Between the two uprights of a robot's front guard there is a gap through which a narrow post could reach the frame. This part closes it halfway up and ties the uprights together. They are steel tubes of 16 mm diameter, parallel, with their axes 138 mm apart, and the part lies square to both in their common plane. A post may press on its middle with 400 N. The guard is exposed to rain and stone chips; ten parts a year are enough.

As a beam between the uprights, the part sees 400 × 0.138 / 4 = 13.8 N m at its middle. A 12 × 1.5 mm tube has a section modulus of 116 mm³, which gives 119 MPa, about half of what S235 yields at. The same steel as the uprights also makes the welding simple.

At 12 mm the tube is narrower than the 16 mm uprights, so each end can be coped to wrap round its upright and be welded all round. I saw it 125.6 mm long before coping. That leaves the horns of the cope with a blunt end instead of a feather edge, which would burn away under the torch. Both copes are alike and lie in one plane, so the tube has no wrong way round.

The model, in FreeCAD:

```python
"""Bumper rung."""

from math import sqrt
import FreeCAD as App
import Part
from FreeCAD import Vector

BUMPER_Y = 69
BUMPER_LEG_D = 16
BUMPER_RUNG_D = 12
BUMPER_WALL = 1.5


def coped_reach(d, centres, mate_d):
    """Half the sawn length of a coped tube: its two horns keep a blunt end."""
    return round(centres / 2 - sqrt(mate_d ** 2 - (d - 2) ** 2) / 2, 1)


def coped_tube(d, wall, centres, mate_d):
    """A tube along x, coped at both ends for two tubes whose axes cross its own so far apart. They lie along z."""
    reach = coped_reach(d, centres, mate_d)
    start, along = Vector(-reach, 0, 0), Vector(1, 0, 0)
    tube = Part.makeCylinder(d / 2, 2 * reach, start, along)
    tube = tube.cut(Part.makeCylinder(d / 2 - wall, 2 * reach, start, along))
    mate = Part.makeCylinder(mate_d / 2, 2 * d, Vector(centres / 2, 0, -d))
    for angle in (0, 180):
        tube = tube.cut(mate.rotated(Vector(0, 0, 0), Vector(0, 0, 1), angle))
    return tube


result = coped_tube(BUMPER_RUNG_D, BUMPER_WALL, 2 * BUMPER_Y, BUMPER_LEG_D)
Part.show(result)
```
